Design the grip for a loose 0.7 kg lid on a commercial steamer. It stands on the lid's crown, a shallow dome of 1 mm stainless steel, 240 mm across, with an outer radius of 805.5 mm. Fingers in a folded cloth need at least 30 mm under the grip, and a shelf leaves 89 mm above the top of the crown. The lift is under 10 N. Steam and daily detergent reach every side, so no gaps that hold dirt are wanted. The shop can bend and mill bar but cannot forge or coin it.

A bridge of 9.5 mm 304 rod needs no separate feet or screws. Four bends form it: two feet that follow the dome, two legs sloping at 65° and a straight grip. The grip's centre line is 39 mm above the crown, which leaves 34 mm for fingers and puts the top at 44 mm, well under the shelf.

A round rod would touch the dome only at a point. Each foot is therefore milled 2.5 mm deep to a flat sole about 24 by 8 mm, large enough for a resistance weld. The soles meet the crown 68 mm from its centre, where the dome falls away by 4.8°, and they are cut to that slope. Over the length of a sole the dome departs from flat by only 0.09 mm. Even so, the resistance weld joins just the middle of each sole and alone would leave a fine open seam round it, up to about 0.09 mm high at the ends, where dirt and detergent could lodge. A TIG bead about 2 mm wide, run with filler wire all round both feet, therefore closes the seam. Its heat tint is then pickled off, on the crown's underside too. The rod's ends are chamfered 0.5 mm.

CAD program (CadQuery, mm):

```python
"""Lid handle."""

from math import asin, degrees, radians, sqrt, tan
import cadquery as cq

LID_T = 1
CROWN_R = 120
CROWN_H = 9
ROD_D = 9.5
ROD_BEND = 18  # on the centre line
BRIDGE_H = 39  # grip's centre line above the crown
BRIDGE_SLOPE = 65
FOOT_X = 68  # where the soles touch the crown
FOOT_TOE, FOOT_HEEL = 12, 12  # outward and inward from there
SOLE_CUT = 2.5  # flat for the resistance weld; a TIG bead then seals the sole all round
END_CHAMFER = 0.5
CROWN_SPHERE = (CROWN_R**2 + CROWN_H**2) / (2 * CROWN_H) + LID_T
FOOT_SLOPE = degrees(asin(FOOT_X / CROWN_SPHERE))
SOLE = cq.Vector(FOOT_X, 0, sqrt(CROWN_SPHERE**2 - FOOT_X**2) - CROWN_SPHERE)  # from the crown's top


def bent_rod(corners):
    path = cq.Wire.makePolygon(corners).fillet(ROD_BEND)
    start = cq.Plane(origin=corners[0], xDir=(0, 1, 0), normal=corners[1] - corners[0])
    rod = cq.Workplane(start).circle(ROD_D / 2).sweep(path)
    return rod.faces("%PLANE").edges().chamfer(END_CHAMFER)


def sole_plane():
    """Tangent to the crown under the right foot, x toward the toe."""
    return cq.Plane(cq.Location(SOLE, cq.Vector(0, 1, 0), FOOT_SLOPE))


def lid_handle_corners():
    toe, heel = (sole_plane().toWorldCoords((x, 0, ROD_D / 2 - SOLE_CUT)) for x in (FOOT_TOE, -FOOT_HEEL))
    shoulder = cq.Vector(heel.x - (BRIDGE_H - heel.z) / tan(radians(BRIDGE_SLOPE)), 0, BRIDGE_H)
    return [cq.Vector(-p.x, 0, p.z) for p in (toe, heel, shoulder)] + [shoulder, heel, toe]


sole = cq.Workplane(sole_plane()).rect(4 * FOOT_HEEL, 2 * ROD_D).extrude(-ROD_D)
handle = bent_rod(lid_handle_corners()).cut(sole).cut(sole.mirror("YZ"))

result = handle
```
